This is the cooled half of the metal housing of a pluggable optical plug; it carries everything inside. Datum (mm): x from the nose tip, y from the centre plane, z from the cooled face.

- Cage: body 18.35 wide; stop face x 4.2; latch shoulders x 33.8.
- Board: lower face z 5.25, x 1.7 to 42.7; width 16.4 to x 16.7, 14.6 to x 27.7, and 11.6 from x 29.2; Ø1.7 edge notches at (14.6, ±8.2).
- Two thermal strips, 11.4 x 2.3 x 0.5, at (21.7, ±6.1), squeezed 20%.
- Lens block under the board, between the strips: 9.2 wide, x 18.5 to 26, z 2 to 5.25; its gate, 2 wide, is on the -y face at x 22.25 and needs 0.7 of room.
- Latch slider: arms 0.4 thick, outer faces y ±9.125, dipping 1 inward behind the shoulders; bridge below z -1.9 from x 65.3; travel 2.
- Springs: Ø1.4, x 60.3 to 69.8, y ±6.9, z 6.4.
- Cable anchor: flange 1.5 x 10 x 6 from x 65.9, neck Ø3.8, axis z 3.9; pull 90 N.
- Boot flange: Ø8.4, x 68.9 to 70.7.
- Cover: M1.6 screws at (56.3, ±6.9); conductive bead 0.6 between shells.
- 200,000 a year.

Pedestals, pockets and a socket in one piece, 200,000 times a year, point to zinc die casting, with a slide for each side. It is nickel plated, then drilled and tapped for the two screws.

The floor is 0.9 thick under the board behind x 17.4. Pedestals rise to z 4.85, so the strips are squeezed from 0.5 to 0.4 against the board at 5.25. Posts of 1.5 diameter fit the board's notches.

Ahead of x 29 the side walls are only 0.78 thick, too thin for a screw, so two hooks hold the cover's front. Shelves inside the side walls take the conductive bead.

The slider's pockets are 0.55 deep, and 1.55 at the dips. Their front ends form the latch shoulders.

The anchor drops into a slot of 1.7 x 10.2. The wall behind it bears on about 41 mm² of flange: 90 / 41 = 2.2 MPa. At the rear the floor sinks to z -1, because the boot's flange reaches -0.3.

CAD program (FreeCAD, mm):

```python
"""Base."""

import FreeCAD as App
import Part
from FreeCAD import Vector
from math import radians, sin, tan

WIDTH, HEIGHT, LENGTH = 18.35, 8.5, 72.2
HALF = WIDTH / 2
STOP_X, STOP_DEPTH = 4.2, 1.4
STOP_HALF = 6.5
SHOULDER_X = STOP_X + 29.6
LET_GO_L, LET_GO_W = 0.8, 0.3  # chamfer on the shoulders: a lifted flap rides off it
CARD_HALF = 8.2
CARD_Z = 5.25
DRAFT, END_DRAFT, ROOT_R, GAP, PLAY = 1.5, 1, 0.3, 0.05, 0.1
BLOCK_LOW = -2.3
BLOCK_X = 61.3
LOW_RAMP_X = 57.5
FOOT_L, FOOT_W, RELIEF_X, RELIEF_RAMP = 3, 0.9, 19.7, 1.6
TONGUE_Z = 2.4
MARK_X, MARK_Y, MARK_D, MARK_DEPTH = 3.8, 6.2, 2, 0.15
WALL_X, LEAD_IN_L, LEAD_IN_W = 8.2, 1.2, 0.3
HOOK_X, SEAM_Z, RAIL, NOTCH_X, NOTCH_HALF = 11.9, 6.1, 1.1, 31.4, 1.35
DECK_Z, NOTCH_TOP = HEIGHT - RAIL, HEIGHT / 2 + NOTCH_HALF
FLOAT = 0.25  # the hooks' ramps alone place the cover along x: it is pushed home on them, then screwed down
SEAM = [(HOOK_X - 0.5, HEIGHT), (HOOK_X, 8), (10.7, 6.5), (11, SEAM_Z), (NOTCH_X, SEAM_Z), (NOTCH_X, NOTCH_TOP), (SHOULDER_X + FLOAT, NOTCH_TOP), (SHOULDER_X + FLOAT, DECK_Z)]
FRONT_HALF, MID_HALF, REAR_HALF, ROOM_END = 8.4, 6.9, 5.4, 70.9
ROOM = [(-5, FRONT_HALF), (29.6, FRONT_HALF), (31.1, MID_HALF), (52, MID_HALF), (53.5, REAR_HALF), (ROOM_END, REAR_HALF)]
FLOOR_Z = 0.9
REAR_FLOOR_Z = -1
FLOOR = [(-6, TONGUE_Z), (16.4, TONGUE_Z), (17.4, FLOOR_Z), (58, FLOOR_Z), (BLOCK_X, REAR_FLOOR_Z), (LENGTH, REAR_FLOOR_Z)]
BULKHEAD_X, CARD_GAP, RIB_T, SADDLE_HALF = 12.1, 0.2, 1.1, 4.9  # the gap takes a card of 1.0 +-0.1
POST_X, POST_D = 14.6, 1.5
SEATS = [(BULKHEAD_X, 16.5, 7.4, FRONT_HALF), (30.5, 34.5, 5.1, 5.8)]  # for the board's bare edges, from x to x and y to y
SKIRT_INSET = 0.55
SKIRT_LEAD = 1.4
SHELF = 0.65
SKIRT = [(17.2, FRONT_HALF - SKIRT_INSET), *[(x - SKIRT_LEAD, y - SKIRT_INSET) for x, y in ROOM[1:-1]], (64, REAR_HALF - SKIRT_INSET)]
SCREWS = [(56.3, y) for y in (-6.9, 6.9)]
SCREW_D = 1.6
SCREW_PITCH = 0.35
TAP_DEPTH = 4.2
DRILL_DEPTH = 5
SHEET = 0.4
BEND_R = 0.4
RUN = 0.15
ARM_Y = HALF - GAP - SHEET / 2
WALL_Y = ARM_Y - SHEET / 2 - PLAY
DIP = 1
DIP_X = 38.5
SLOPE_X = 42.3
BRIDGE_X = 65.3
FIT_TRAVEL = LENGTH - BRIDGE_X + PLAY  # the slider drops on so far back, and slides home
FINGER_X, FINGER_W = 58.1, 2.2
SPRING_X = FINGER_X + FINGER_W
SPRING_Y = 6.9
SPRING_Z = 6.4
SPRING_D = 1.4
SPRING_L = 9.5
CUP_X = SPRING_X + FIT_TRAVEL + PLAY
POCKET_HALF = SPRING_D / 2 + PLAY
AXIS_Z = 3.9
BOOT_R = 3.4
ANCHOR_X = 65.9
ANCHOR_FLANGE = (1.5, 10, 6)
ANCHOR_D = 3.8
ANCHOR_MID, SOCKET_L = ANCHOR_X + ANCHOR_FLANGE[0] / 2, 3.8  # the base's socket keys the flange against twist and pull
BOOT_X = 68.9
OPTIC_X = 26
LENS_L = 7.5
LENS_W = 9.2
GATE_X, GATE_W, GATE_ROOM = -LENS_L / 2, 2, 0.7  # the lens is gated on the receiver's side, and its vestige has this room
STRIP_X, STRIP_Y, STRIP, STRIP_SQUEEZE = 21.7, 6.1, (11.4, 2.3, 0.5), 0.1
PEDESTAL_Z = CARD_Z - STRIP[2] + STRIP_SQUEEZE


def both_sides(points):
    """A closed outline from the points of its +y half."""
    return [(x, -y) for x, y in points] + points[::-1]


def span(x0, x1, y0, y1):
    """The corners of a rectangle between limits."""
    return [(x0, y0), (x1, y0), (x1, y1), (x0, y1)]


def block(x, y, length, width):
    """The corners of a rectangle about its centre."""
    return span(x - length / 2, x + length / 2, y - width / 2, y + width / 2)


def lean(height, angle=END_DRAFT):
    return height * tan(radians(angle))


def prism(corners, way):
    """A straight prism on a closed outline, along a vector."""
    return Part.Face(Part.makePolygon([*corners, corners[0]])).extrude(way)


def plate(points, z, height):
    """A prism on an outline at z, up by height."""
    return prism([Vector(x, y, z) for x, y in points], Vector(0, 0, height))


def rounded(corners, radius):
    """A closed wire with an arc at each corner."""
    arcs = []
    for i, corner in enumerate(corners):
        back = (corners[i - 1] - corner).normalize()
        ahead = (corners[(i + 1) % len(corners)] - corner).normalize()
        half_angle = back.getAngle(ahead) / 2
        reach = radius / tan(half_angle)
        middle = corner + (back + ahead).normalize() * (radius / sin(half_angle) - radius)
        arcs.append(Part.Arc(corner + back * reach, middle, corner + ahead * reach).toShape())
    edges = []
    for i, arc in enumerate(arcs):
        following = arcs[(i + 1) % len(arcs)]
        edges += [arc, Part.LineSegment(arc.Vertexes[-1].Point, following.Vertexes[0].Point).toShape()]
    return Part.Wire(edges)


def drafted(points, z, height, taper=-DRAFT, corner_r=0):
    """A prism with sloping walls on an outline at z, up or down by height; a negative taper widens it."""
    corners = [Vector(x, y, 0) for x, y in points]
    start = rounded(corners, corner_r) if corner_r else Part.makePolygon([*corners, corners[0]])
    end = start.makeOffset2D(-lean(abs(height), taper), 2).Wires[0].translated(Vector(0, 0, height))
    return Part.makeLoft([start, end], True, True).translated(Vector(0, 0, z))


def boot_seat():
    """What both shells leave free for the boot."""
    return Part.makeCylinder(BOOT_R, LENGTH - BOOT_X, Vector(BOOT_X, 0, AXIS_Z), Vector(1, 0, 0))


bridge_z = BLOCK_LOW + SHEET + RUN

# One half, mirrored at the end
outline = [(0, 0), (LOW_RAMP_X, 0), (BLOCK_X, BLOCK_LOW), (BRIDGE_X, BLOCK_LOW), (BRIDGE_X, bridge_z), (LENGTH, bridge_z),
           (LENGTH - lean(DECK_Z - bridge_z), DECK_Z), *SEAM[::-1], (WALL_X, HEIGHT), (WALL_X, TONGUE_Z), (0, TONGUE_Z)]
base = prism([Vector(x, 0, z) for x, z in outline], Vector(0, HALF, 0))

# The room, down to a stepped floor and the gasket's shelf, and the rear wall's opening for the cover's saddle
hollow = drafted(both_sides(ROOM), HEIGHT, BLOCK_LOW - HEIGHT, DRAFT, corner_r=1)
below = [*FLOOR[::-1], (FLOOR[0][0], -HEIGHT), (LENGTH, -HEIGHT)]
hollow = hollow.cut(prism([Vector(x, -HALF, z) for x, z in below], Vector(0, WIDTH, 0)))
edge = [(x, y - SHELF) for x, y in ((BULKHEAD_X, SKIRT[0][1]), *SKIRT[1:-1], (ANCHOR_X, SKIRT[-1][1]))]
hollow = hollow.cut(drafted([*edge, (ANCHOR_X, WIDTH), (BULKHEAD_X, WIDTH)], TONGUE_Z, -HEIGHT)).removeSplitter()
# In it stand the bulkhead under the card, a thermal strip's pedestal, the anchor's socket, and the board's seats
for x, y, length, width, top in (
    (BULKHEAD_X, 0, RIB_T, WIDTH, CARD_Z - CARD_GAP),
    (STRIP_X, STRIP_Y, *STRIP[:2], PEDESTAL_Z),
    (ANCHOR_MID, 0, SOCKET_L, WIDTH, DECK_Z),
):
    hollow = hollow.cut(drafted(block(x, y, length, width), top, BLOCK_LOW - top))
for seat in SEATS:
    hollow = hollow.cut(drafted(span(*seat), CARD_Z, -CARD_Z))
hollow = hollow.cut(Part.makeBox(4 * LENGTH, WIDTH, 4 * LENGTH, Vector(-2 * LENGTH, -WIDTH, -2 * LENGTH))).removeSplitter()
roots = [
    e for e in hollow.Edges
    if e.BoundBox.ZMax < FLOOR_Z + GAP and e.CenterOfMass.x > WALL_X and e.CenterOfMass.y > 1
]
hollow = hollow.makeFillet(ROOT_R, roots)
base = base.cut(hollow)
base = base.cut(drafted(block(LENGTH, 0, 4 * RIB_T, 2 * (SADDLE_HALF + PLAY)), AXIS_Z, DECK_Z - AXIS_Z))
base = base.cut(boot_seat())

# The socket's slot for the anchor's flange, and its notch for the neck
neck = ANCHOR_D / 2 + PLAY
neck_x = ANCHOR_MID - SOCKET_L
neck_top = neck + lean(HEIGHT, DRAFT)
base = base.cut(drafted(block(ANCHOR_MID, 0, *[size + 2 * PLAY for size in ANCHOR_FLANGE[:2]]), AXIS_Z - ANCHOR_FLANGE[2] / 2, HEIGHT))
base = base.cut(
    prism(
        [Vector(neck_x, y, AXIS_Z + z) for y, z in ((-neck, 0), (neck, 0), (neck_top, HEIGHT), (-neck_top, HEIGHT))],
        Vector(2 * SOCKET_L, 0, 0),
    )
)
base = base.cut(Part.makeCylinder(neck, 2 * SOCKET_L, Vector(neck_x, 0, AXIS_Z), Vector(1, 0, 0)))

# Post for the board
base = base.fuse(Part.makeCylinder(POST_D / 2, SEAM_Z - CARD_Z, Vector(POST_X, CARD_HALF, CARD_Z))).removeSplitter()

# Nose: recess in front of the hard stop, relief beside it, lead-in, ejector mark
relief = [(FOOT_L, 0), (RELIEF_X + RELIEF_RAMP, 0), (RELIEF_X, STOP_DEPTH), (FOOT_L, STOP_DEPTH)]
base = base.cut(Part.makeBox(STOP_X, HALF - FOOT_W, STOP_DEPTH))
base = base.cut(prism([Vector(x, STOP_HALF, z) for x, z in relief], Vector(0, HALF - STOP_HALF, 0)))
base = base.cut(plate([(WALL_X, HALF - LEAD_IN_W), (WALL_X + LEAD_IN_L, HALF), (WALL_X, HALF)], TONGUE_Z, HEIGHT))
base = base.cut(Part.makeCylinder(MARK_D / 2, MARK_DEPTH, Vector(MARK_X, MARK_Y, TONGUE_Z - MARK_DEPTH)))

# Behind the latch shoulder: pocket for the slider's arm, notch for its cam, way for its bridge, pocket and cup for the spring
arm_pocket = [(SHOULDER_X, WALL_Y - DIP), (DIP_X + FIT_TRAVEL, WALL_Y - DIP), (SLOPE_X + FIT_TRAVEL, WALL_Y), (LENGTH, WALL_Y),
              (LENGTH, HALF), (SHOULDER_X - LET_GO_L, HALF), (SHOULDER_X, HALF - LET_GO_W)]
bridge_way = [(WALL_Y - BEND_R, bridge_z), (HALF, bridge_z), (HALF, RAIL), (WALL_Y, RAIL), (WALL_Y, bridge_z + BEND_R)]
base = base.cut(plate(arm_pocket, RAIL, HEIGHT))
base = base.cut(plate(span(NOTCH_X, SHOULDER_X, WALL_Y - DIP, HALF), HEIGHT / 2 - NOTCH_HALF, 2 * NOTCH_HALF))
base = base.cut(prism([Vector(BRIDGE_X, y, z) for y, z in bridge_way], Vector(LENGTH - BRIDGE_X, 0, 0)))
for limits in (
    (FINGER_X - PLAY, CUP_X, SPRING_Y, HALF),
    (FINGER_X - PLAY, SPRING_X + SPRING_L, SPRING_Y - POCKET_HALF, SPRING_Y + POCKET_HALF),
):
    base = base.cut(plate(span(*limits), SPRING_Z - POCKET_HALF, HEIGHT))
base = base.removeSplitter()
base = base.fuse(base.mirror(Vector(0, 0, 0), Vector(0, 1, 0))).removeSplitter()

# Relief in one pedestal for the lens block's gate
base = base.cut(
    drafted(block(OPTIC_X + GATE_X, -LENS_W / 2, GATE_W + 2 * GATE_ROOM, 2 * GATE_ROOM), TONGUE_Z, CARD_Z - TONGUE_Z, corner_r=ROOT_R)
)

for diameter, depth in ((SCREW_D, TAP_DEPTH), (SCREW_D - SCREW_PITCH, DRILL_DEPTH)):
    for x, y in SCREWS:
        base = base.cut(Part.makeCylinder(diameter / 2, depth, Vector(x, y, DECK_Z - depth)))

result = base.removeSplitter()
Part.show(result)
```
